We need the lower half of a gripper palm, 200 a year. It closes the linkage space and supports the lower ends of the pivot pins. Measure x from the centreline, y rearward from the pivot line and z from the underside.

- Upper half: meets at z 13, open at the front up to z 24.4. Screws 2.5 × 8 come down at (22, 0) and (−30, 45.5), and go up at (−22, 0) and (30, 45.5).
- Pins 3 h6, already fixed above: x ±32.5 down to z 1, x ±44.2 down to z 5. Up to 220 N each. Hubs on them reach down to z 4.3 and 8.8.
- Fingers run forward from these hubs. Levers on the tall ones, z 10.8 to 15.2, swing out through both sides between y 7 and 27.2, as far as x ±50.
- Crank screw heads sweep a radius of 15.3 about (0, 18), down to z 3.3. Driving rods sweep down to z 4.7. Their outer ends, under the levers, swing out through the sides with them, as far as x ±48.
- Camera stand, from below: 2.5 screws at x ±19, y 26.3 and 41, reaching no higher than z 4.
- Arm, at rear face y 53.5: 2.5 screws at x ±22, z 5.5.

Work may be pushed against the front. Dry, indoors.

The moving parts set the floor. At 4 mm thick it clears the driving rods by 0.7 mm and the tall hubs by 0.3 mm. Only the crank screw heads reach lower, so a recess of 17 mm radius goes down to z 1.4 under them.

The plate is printed in PLA, cavity up. Its pin bores are drilled to 3.0 mm, so it pushes onto pins that are already fixed, and their ends keep the pins in. Under the long pins the drill's point would break through the floor, so a 2 mm vent is made there on purpose. It is too small for the pin to pass.

A front wall closes the gap up to z 24.2, and a swelling behind it backs it against work pushed into the palm. The camera screws end within the floor, and the rear wall is grooved above the rear pair.

The model, in FreeCAD:

```python
"""Bottom plate."""

import math
import FreeCAD as App
import Part
from FreeCAD import Vector

FLOOR = 4.0
MID = 13.0
CEILING = 22.0
PLAY = 0.2  # between printed faces that pass each other
LEAD_IN = 0.3
PIVOT_X = 32.5  # long pins, from the centreline
PIN_PITCH = 11.7  # long pin to short pin
EAR_X = PIVOT_X + PIN_PITCH
LONG_PIN = 24.0
SHORT_PIN = 16.0
PUSH_BORE = 3.0
DRILL_POINT = 118.0
VENT_D = 2.0  # under the long pins, where the drill's point would break through the floor
SHAFT_Y = 18.0
PILOT, CLEARANCE, HEAD_ROOM, PILOT_DEPTH = 2.0, 2.8, 5.2, 6.0
CLOSE_HOLE = 2.6  # where the screw also locates the piece
PLATE_GRIP = 2.8  # the floor under a head
SERVO_W = 24.7
SERVO_R = 2.5
SERVO_HOLE_Y = 8.3
EAR_R, REAR_Y, REAR_WALL_Y = 3.8, 53.5, 41.8
FLANK = [(45.0, 0.0, 0), (40.9, 42.7, 9), (26.0, REAR_Y, 7)]
ROOM = [(43.7, 0.0, 0), (39.2, 46.6, 3), (30.5, 37.6, 3), (26.5, REAR_WALL_Y, 3)]
SIDE_WALL_Y, STUB_Y = 27.7, 9.7  # the lever's window lies between them
EAR_BOSS = [(41.2, -EAR_R, 0), (50, -EAR_R, 0), (50, STUB_Y, 0), (42.5, STUB_Y, 0), (42.8, 4.5, 2), (38.0, 1.8, 1)]
EAR_BOSS_H = 4.6
PLATE_BORES = [(side * x, mouth, pin / 2 - mouth + PLAY) for side in (1, -1)
               for x, mouth, pin in ((PIVOT_X, MID - FLOOR, LONG_PIN), (EAR_X, MID - FLOOR - EAR_BOSS_H, SHORT_PIN))]
POST = [(16.0, -4.0, 0), (24.3, -4.0, 0), (26.6, 0.0, 0.8), (24.5, 3.8, 0.8), (21.5, 3.8, 2), (16.0, 1.0, 0.8)]
FRONT_R, FRONT_Y, FRONT_WALL_T, FRONT_WALL_W, FRONT_WALL_TOP = 195.0, -2.4, 1.2, 34.6, 24.2
FRONT_SWELL = [(15.6, -2.2), (10.0, 0.4, 6)]  # backs the front wall against work pushed into the palm
LEDGE_Z, BOTTOM_EDGE = 1.4, 1.2
RECESS_D = 34.0
BOTTOM_RECESS = 2.6
RECESS_END_Y = 34.0
SCREWS_DOWN = [(22.0, 0.0), (-30.0, 45.5)]  # front and rear; the other diagonal is driven from below
SCREWS_UP = [(-x, y) for x, y in SCREWS_DOWN]
MOUTH_X = SCREWS_DOWN[0][0] - FRONT_WALL_W / 2
MOUTH_FLARE = 42.0
MOUTH_LEAN = 8.0
STAND_X, STAND_Y = 19.0, (SHAFT_Y + SERVO_HOLE_Y, 41.0)
STAND_HOLES = [(side * STAND_X, y) for y in STAND_Y for side in (1, -1)]
ARM_SCREW_X = 22.0
ARM_LOW_SCREW_Z, ARM_PILOT_DEPTH = 5.5, 8.0


def polar(length, angle):
    return Vector(length * math.cos(math.radians(angle)), length * math.sin(math.radians(angle)), 0)


def line(a, b):
    return Part.LineSegment(a, b).toShape()


def arc(a, b, c):
    return Part.Arc(a, b, c).toShape()


def path(corners):
    """Edges along corners (x, y) or (x, y, radius); the first and the last stay sharp."""
    points = [Vector(c[0], c[1], 0) for c in corners]
    edges = []
    start = points[0]
    for i in range(1, len(points) - 1):
        corner = points[i]
        radius = corners[i][2] if len(corners[i]) > 2 else 0
        if radius:
            a = (points[i - 1] - corner).normalize()
            b = (points[i + 1] - corner).normalize()
            half = a.getAngle(b) / 2
            setback = radius / math.tan(half)
            middle = corner + (a + b).normalize() * (radius / math.sin(half) - radius)
            edges.append(line(start, corner + a * setback))
            start = corner + b * setback
            edges.append(arc(corner + a * setback, middle, start))
        else:
            edges.append(line(start, corner))
            start = corner
    edges.append(line(start, points[-1]))
    return edges


def face(edges):
    return Part.Face(Part.Wire(edges))


def outline(corners):
    """A polygon from corners (x, y) or (x, y, radius), the first one sharp."""
    return face(path(corners + corners[:1]))


def mirrored(corners):
    return [(-c[0], *c[1:]) for c in reversed(corners)]


def prism(plan, z, height):
    return plan.translated(Vector(0, 0, z)).extrude(Vector(0, 0, height))


def cylinder(d, x, y, z, height):
    return Part.makeCylinder(d / 2, height, Vector(x, y, z))


def blind_bore(d, depth):
    """A hole from z = 0 downward, with a lead-in at its mouth and a drill's point at its end."""
    cone = d / 2 / math.tan(math.radians(DRILL_POINT / 2))
    bore = Part.makeCylinder(d / 2, depth - LEAD_IN, Vector(0, 0, -depth))
    bore = bore.fuse(Part.makeCone(d / 2, d / 2 + LEAD_IN, LEAD_IN, Vector(0, 0, -LEAD_IN)))
    return bore.fuse(Part.makeCone(0, d / 2, cone, Vector(0, 0, -depth - cone)))


def ahead_of_front(setback, z, height):
    """All that lies ahead of the palm's hollow front, set back from its outer face."""
    return Part.makeCylinder(FRONT_R + setback, height, Vector(0, FRONT_Y - FRONT_R, z))


def palm_plan():
    # flanks and rear, from ear to ear
    ear = Vector(EAR_X, 0, 0)
    ear_end = ear + polar(EAR_R, 45)
    (x0, y0, _), (x1, y1, _) = FLANK[:2]
    slope = (x1 - x0) / (y1 - y0)
    neck_y = (ear_end.x + ear_end.y - x0 + slope * y0) / (1 + slope)
    side_corners = [(ear_end.x, ear_end.y), (ear_end.x + ear_end.y - neck_y, neck_y, 2)] + FLANK[1:]
    edges = path(side_corners + mirrored(side_corners))

    # ears, blended into the hollow front
    blend_r = 40
    front = Vector(0, FRONT_Y - FRONT_R, 0)
    blend_y = blend_r - EAR_R
    blend = Vector(math.sqrt((FRONT_R + blend_r) ** 2 - (blend_y - front.y) ** 2), blend_y, 0)
    down = Vector(0, -1, 0)
    to_front = (front - blend).normalize()
    right = [ear_end, ear + polar(EAR_R, -22.5), ear + down * EAR_R,
             blend + down * blend_r, blend + (down + to_front).normalize() * blend_r, blend + to_front * blend_r]
    left = [Vector(-v.x, v.y, 0) for v in right]
    edges += [arc(left[0], left[1], left[2]), line(left[2], left[3]), arc(left[3], left[4], left[5]),
              arc(left[5], Vector(0, FRONT_Y, 0), right[5]),
              arc(right[5], right[4], right[3]), line(right[3], right[2]), arc(right[2], right[1], right[0])]
    return face(edges)


def mouth_plan(x, y):
    """The scoop round the head of the front screw at (x, y)."""
    outer, inner = polar(HEAD_ROOM / 2, 180 + MOUTH_LEAN), polar(HEAD_ROOM / 2, MOUTH_FLARE)
    lip = outer + polar(HEAD_ROOM, 270 + MOUTH_LEAN)
    corners = [(outer.x, outer.y), (lip.x, lip.y), (MOUTH_X, lip.y),
               (MOUTH_X, inner.y - (MOUTH_X - inner.x) / math.tan(math.radians(MOUTH_FLARE)), 2), (inner.x, inner.y)]
    back = polar(HEAD_ROOM / 2, (180 + MOUTH_LEAN + MOUTH_FLARE) / 2)
    return face(path(corners) + [arc(inner, back, outer)]).translated(Vector(x, y, 0))


palm = palm_plan()
plate = prism(palm, 0, FLOOR)
plate = plate.makeFillet(BOTTOM_EDGE, [e for e in plate.Edges if e.CenterOfMass.z < 0.01])
plate = plate.cut(ahead_of_front(FRONT_WALL_T + PLAY, LEDGE_Z, FLOOR))

# walls, posts and ear bosses
wall_h = MID - FLOOR
walls = prism(palm, FLOOR, wall_h)
walls = walls.cut(prism(outline(ROOM + mirrored(ROOM)), FLOOR, wall_h))
walls = walls.cut(Part.makeBox(4 * EAR_X, REAR_Y, wall_h, Vector(-2 * EAR_X, SIDE_WALL_Y - REAR_Y, FLOOR)))
added = [walls]
for corners in (POST, mirrored(POST)):
    # start from a sharp corner
    while corners[0][2]:
        corners = corners[1:] + corners[:1]
    post = prism(outline(corners), FLOOR, wall_h)
    added.append(post.cut(ahead_of_front(FRONT_WALL_T + PLAY, FLOOR, wall_h)))
for corners in (EAR_BOSS, mirrored(EAR_BOSS)):
    while corners[0][2]:
        corners = corners[1:] + corners[:1]
    added.append(prism(outline(corners), FLOOR, EAR_BOSS_H).common(prism(palm, FLOOR, EAR_BOSS_H)))

# front wall: it thins above the parting plane, to pass the top plate's posts
for setback, top in ((FRONT_WALL_T + PLAY, MID), (FRONT_WALL_T, FRONT_WALL_TOP)):
    height = top - LEDGE_Z
    wall = Part.makeBox(FRONT_WALL_W, REAR_Y, height, Vector(-FRONT_WALL_W / 2, -REAR_Y / 2, LEDGE_Z))
    wall = wall.common(ahead_of_front(setback, LEDGE_Z, height))
    added.append(wall.cut(ahead_of_front(0, LEDGE_Z, height)))
added.append(prism(outline(FRONT_SWELL + mirrored(FRONT_SWELL)), FLOOR, CEILING - FLOOR - 2 * PLAY))
for piece in added:
    plate = plate.fuse(piece)
plate = plate.removeSplitter()

# recess for the heads of the crank screws
recess_z = FLOOR - BOTTOM_RECESS
servo = [(SERVO_W / 2 + PLAY, SHAFT_Y), (SERVO_W / 2 + PLAY, RECESS_END_Y, SERVO_R)]
recess = cylinder(RECESS_D, 0, SHAFT_Y, recess_z, BOTTOM_RECESS)
recess = recess.cut(Part.makeBox(RECESS_D, RECESS_D, BOTTOM_RECESS, Vector(-RECESS_D / 2, RECESS_END_Y, recess_z)))
recess = recess.fuse(prism(outline(servo + mirrored(servo)), recess_z, BOTTOM_RECESS)).removeSplitter()
holes = [recess]

# bores that push onto the palm's four pins; their ends keep the pins in
for x, mouth, depth in PLATE_BORES:
    holes.append(blind_bore(PUSH_BORE, depth).translated(Vector(x, 0, MID - mouth)))
for x in (PIVOT_X, -PIVOT_X):
    holes.append(cylinder(VENT_D, x, 0, 0, FLOOR))

# two screws go up from this plate, two come down into it
for x, y in SCREWS_UP:
    holes.append(cylinder(CLOSE_HOLE, x, y, 0, MID))
holes.append(prism(mouth_plan(*SCREWS_UP[0]), 0, MID - PLATE_GRIP))
holes.append(cylinder(HEAD_ROOM, *SCREWS_UP[1], 0, MID - PLATE_GRIP))
for x, y in SCREWS_DOWN:
    holes.append(blind_bore(PILOT, PILOT_DEPTH).translated(Vector(x, y, MID)))

# pilots for the camera stand; above the floor the rear wall is grooved clear of them
for x, y in STAND_HOLES:
    holes.append(cylinder(CLEARANCE, x, y, FLOOR, MID - FLOOR))
    holes.append(cylinder(PILOT, x, y, 0, FLOOR))
    holes.append(Part.makeCone(PILOT / 2 + LEAD_IN, PILOT / 2, LEAD_IN, Vector(x, y, 0)))
    holes.append(Part.makeCone(PILOT / 2, PILOT / 2 + LEAD_IN, LEAD_IN, Vector(x, y, FLOOR - LEAD_IN)))

# arm interface
for side in (1, -1):
    bore = blind_bore(PILOT, ARM_PILOT_DEPTH).rotated(Vector(0, 0, 0), Vector(1, 0, 0), -90)
    holes.append(bore.translated(Vector(side * ARM_SCREW_X, REAR_Y, ARM_LOW_SCREW_Z)))

for hole in holes:
    plate = plate.cut(hole)

result = plate.removeSplitter()
Part.show(result)
```
